At the front of a robot's wrist the tool flange turns in a crossed roller bearing, 70 x 100 x 13 mm, and this part holds the bearing's outer ring in the aluminium head and carries the oil seal in front of it. With the head's front face as zero, the bearing stands out by 9 mm, its turning inner ring is up to 80 mm across, and the seal (75 x 90 x 8 mm) runs on the flange between 14 and 22 mm. The head is 128 mm across, but one side is flat, 58 mm from the axis, and nothing may stand out beyond it. On its front face lie the heads of eight M5 screws, 8.5 mm across; the nearest are centred 62.9 mm from the axis. A 20 kg load at the changer tilts the bearing with about 45 Nm, or 100 Nm when the arm accelerates. Coolant sprays on the joint, and the yearly need is 3,000.

Bearing and seal must share one axis, so a turned ring is the natural form. I take C45 hollow bar, for firm clamping with thin walls, and blacken it.

The outside is 116 mm, flush with the head's flat side and 0.6 mm clear of the nearest M5 heads. From the rear, a 100 mm bore slips over the bearing, and a 5 mm thick shoulder presses on its outer ring. The shoulder's bore is 87 mm, clear of the turning inner ring. In front of it is the 90 mm seat for the seal, flush with the end at 22 mm.

The rear face stays 0.15 mm off the head, so the screws clamp the bearing first. Open, that gap would let coolant into the bearing, so the whole rear face gets a film of flange sealant at assembly.

Between the 100 mm bore and the outside there are only 8 mm of wall, which takes M3. I use sixteen on a 107 mm circle: at 100 Nm the worst one carries 4 × 100 / (16 × 0.107) = 230 N. So many small screws also press the ring evenly. Scallops 4 mm deep sink their heads.

The model, in FreeCAD:

```python
"""Output ring. x runs forward along its axis; the head's front face lies at x = 66."""

import math
import FreeCAD as App
import Part
from FreeCAD import Vector


def polar(r, angle, centre=(0, 0)):
    return (centre[0] + r * math.cos(math.radians(angle)), centre[1] + r * math.sin(math.radians(angle)))


def ring(d, count, start=0, centre=(0, 0)):
    return [polar(d / 2, start + 360 * k / count, centre) for k in range(count)]


LEAD = 0.6  # lead-in of seats
DRAW = 0.15  # stays open in a joint that clamps a bearing's ring, which may be 0.12 narrow
CLEAR = {3: 3.4, 4: 4.5, 5: 5.5, 6: 6.6, 8: 9, 10: 11, 12: 13.5, 16: 18}
RING_FRONT = 66
J6_BEARING, J6_BEARING_AT = (70, 100, 13), 62
J6_SEAL = (75, 90, 8)
BLACK_RING_D, BLACK_RING_FRONT, BLACK_RING_HEAD = 116, 88, 84
SCREW_START = 11.25
BLACK_RING_SCREWS = ring(107, 16, SCREW_START)


def turned(profile):
    """Revolves a profile of (radius, x) corners about the x axis."""
    points = [Vector(x, r, 0) for r, x in profile]
    face = Part.Face(Part.makePolygon(points + points[:1]))
    return face.revolve(Vector(0, 0, 0), Vector(1, 0, 0), 360)


def drilled(places, d, top, floor):
    """Cylinders along x at places (y, z), from top to floor."""
    return [Part.makeCylinder(d / 2, top - floor, Vector(floor, y, z), Vector(1, 0, 0)) for y, z in places]


def bevelled(profile, *corners):
    """The profile with a lead-in at those corners."""
    out = []
    for k, p in enumerate(profile):
        if k not in corners:
            out.append(p)
            continue
        corner = Vector(p[0], p[1], 0)
        for j in (k - 1, (k + 1) % len(profile)):
            side = Vector(profile[j][0], profile[j][1], 0) - corner
            q = corner + side * (LEAD / side.Length)
            out.append((q.x, q.y))
    return out


J6_BEARING_END = J6_BEARING_AT + J6_BEARING[2]
J6_SEAL_AT = BLACK_RING_FRONT - J6_SEAL[2]
BLACK_RING_PROFILE = bevelled([(J6_BEARING[1] / 2, RING_FRONT + DRAW), (BLACK_RING_D / 2, RING_FRONT + DRAW),
                               (BLACK_RING_D / 2, BLACK_RING_FRONT), (J6_SEAL[1] / 2, BLACK_RING_FRONT),
                               (J6_SEAL[1] / 2, J6_SEAL_AT), (43.5, J6_SEAL_AT),
                               (43.5, J6_BEARING_END), (J6_BEARING[1] / 2, J6_BEARING_END)], 0, 2, 3)

housing = turned(BLACK_RING_PROFILE)
# the seam lies in a scallop, so that it splits no stretch of the outer bevel
housing.rotate(Vector(0, 0, 0), Vector(1, 0, 0), SCREW_START)

# screw scallops
housing = housing.cut(drilled(BLACK_RING_SCREWS, 12, BLACK_RING_FRONT + 1, BLACK_RING_HEAD))
# screw holes
housing = housing.cut(drilled(BLACK_RING_SCREWS, CLEAR[3], BLACK_RING_HEAD + 1, RING_FRONT - 0.5))

result = housing.removeSplitter()
Part.show(result)
```
